- Joins two upright posts of a machine frame and carries one end of a parts rack.
- The posts' facing sides are 1,600 mm apart and 150 mm wide. The tie sits on their middle line.
- Two rack tubes, each 50 mm wide, lie across its top, 520 mm to either side of its middle. Their underside is 570 mm above the floor.
- Each tube presses down with up to 1.25 kN.
- One tie in each machine also carries a 50 mm square post with a 2.6 kg gripper, 460 mm from its middle.
- A robot picks from the rack, so the tie may sag 1 mm at most.
- Dry hall, 10 to 35 °C.
- 48 a year.

Sag decides the section, not strength. Each load stands 280 mm from a post, so the bending moment is 1,250 N x 0.28 m = 350 N m. A square tube of 60 x 60 x 3 mm would carry that but sag about 1.46 mm with the posts taken as hinges, the worst case. A tube of 80 x 80 x 4 mm sags about 0.46 mm at a stress near 12.6 MPa.

The flat top gives the rack tubes a level seat. The 80 mm width leaves 35 mm of post on either side for the weld.

S235 tube is sawn square to 1,600 mm, welded between the posts and painted with the frame. It needs no holes. The sawn ends get a 0.3 mm edge break.

The part in build123d (millimetres):

```python
"""Cross tie. It lies along x from one sawn end at x = 0, so its middle is at x = 800; z is up, from the tube's axis."""

from build123d import *

CUT = Mode.SUBTRACT
EDGE_BREAK = 0.3  # filed on both sawn ends at the bench, before painting
POST = (80, 150, 4)
TIE = (80, 80, 4)
POST_X = 840
TIE_L = 2 * POST_X - POST[0]
size = TIE
length = TIE_L
plane = Plane.YZ

w, h, wall = size
with BuildPart() as bar:
    with BuildSketch(plane):
        RectangleRounded(w, h, 2 * wall)
        RectangleRounded(w - 2 * wall, h - 2 * wall, wall, mode=CUT)
    extrude(amount=length)
    chamfer(bar.faces().filter_by(plane).edges(), EDGE_BREAK)

result = bar.part
```
